Two boxes at the foot of a hired-out robot hold its plugs and electronics. One design serves both, so 800 are needed a year.

Requirements, from the centre of the mounting face:
1. It mounts on a flat machined face with a 90 mm cable port at the centre and four M6 threads on a 104 mm square. That face is bare metal and earths the box, as one of the two holds 600 V motor plugs.
2. A flat lid, 172 mm square, closes the front. Its M6 screws stand on a 148 mm square, and a 2 mm rubber gasket under it is squeezed to 1.6 mm.
3. The parts on the back of the lid need a clear space 130 mm wide and high and 70 mm deep.
4. The lid's seat on the gasket lies 90 mm from the mounting face.
5. It must keep out sawdust and hose water to IP65, and take kicks.
6. Permanent moulds aren't affordable.

Kicks and a gasketed lid call for a stiff, one-piece box, so I cast it in A356 in sand over one core. A folded sheet box would need welded corners made tight.

The walls are about 6 mm thick and the floor is 8 mm. The sides widen from the back to 172 mm at the front, which gives draft. Inside there is at least 154 mm across the flats and 80 mm of depth.

The cavity's corners are cut off at 45°. The metal left there carries the M6 lid threads, 16 mm deep, outside the gasket's opening, so the screws make no leak path into the box.

The back and the rim are milled. The ungasketed back joint needs a hose test. The rim ends at 88.4 mm, so the squeezed gasket brings the lid to 90. Flat seats sunk 2 mm into the floor take the mounting screws' heads, and the 90 mm port is opened to match. The outside is powder-coated, but the milled back is masked: it must stay bare to earth the box.

The model, in CadQuery:

```python
"""Junction box."""

import cadquery as cq

STOCK = 3  # on cast faces that are machined
GASKET_GAP = 1.6
PITCH = {3: 0.5, 4: 0.7, 5: 0.8, 6: 1, 8: 1.25, 10: 1.5, 12: 1.75, 16: 2, 24: 3}
TAP_DRILL = {3: 2.5, 4: 3.3, 5: 4.2, 6: 5, 8: 6.8, 10: 8.5, 12: 10.2, 16: 14, 24: 21}
CLEAR = {3: 3.4, 4: 4.5, 5: 5.5, 6: 6.6, 8: 9, 10: 11, 12: 13.5, 16: 17.5, 24: 26}
BOX_SIDE = 172
BOX_H = 90
BOX_SCREWS = 148
BOX_FEET = 104
BOX_PORT_D = 90
FLOOR = 8
RIM = BOX_H - GASKET_GAP


def outer_section(side):
    return cq.Sketch().rect(side, side).vertices().fillet(14)


def inner_section(w):
    """A square of half width w with its corners cut off to clear the lid screws."""
    points = [(i * a, i * b) for i in (1, -1) for a, b in ((w, 22 - w), (w, w - 22), (w - 22, w), (22 - w, w))]
    return cq.Sketch().polygon(points + points[:1]).vertices().fillet(6)


def box_casting():
    body = (
        cq.Workplane("XY", origin=(0, 0, -STOCK))
        .placeSketch(
            outer_section(BOX_SIDE - 6),
            outer_section(BOX_SIDE).moved(cq.Location(cq.Vector(0, 0, BOX_H + 2 * STOCK))),
        )
        .loft()
    )
    cavity = (
        cq.Workplane("XY", origin=(0, 0, FLOOR))
        .placeSketch(
            inner_section(BOX_SIDE / 2 - 9),
            inner_section(BOX_SIDE / 2 - 6).moved(cq.Location(cq.Vector(0, 0, BOX_H + STOCK - FLOOR))),
        )
        .loft()
        .faces("<Z")
        .edges()
        .fillet(3)
    )
    return body.cut(cavity)


# back and rim
box = box_casting().intersect(
    cq.Workplane("XY").box(BOX_SIDE + 10, BOX_SIDE + 10, RIM, centered=(True, True, False))
)

# cable port
box = box.cut(cq.Workplane("XY", origin=(0, 0, -1)).circle(BOX_PORT_D / 2).extrude(11))

# screw holes and screw seats
box = (
    box.copyWorkplane(cq.Workplane("XY", origin=(0, 0, FLOOR)))
    .rarray(BOX_FEET, BOX_FEET, 2, 2)
    .cboreHole(CLEAR[6], 13, 2, depth=9)
)

# lid screws
box = (
    box.copyWorkplane(cq.Workplane("XY", origin=(0, 0, RIM)))
    .rarray(BOX_SCREWS, BOX_SCREWS, 2, 2)
    .cboreHole(TAP_DRILL[6], 6, 16, depth=16 + 2 * PITCH[6])
)

result = box
```
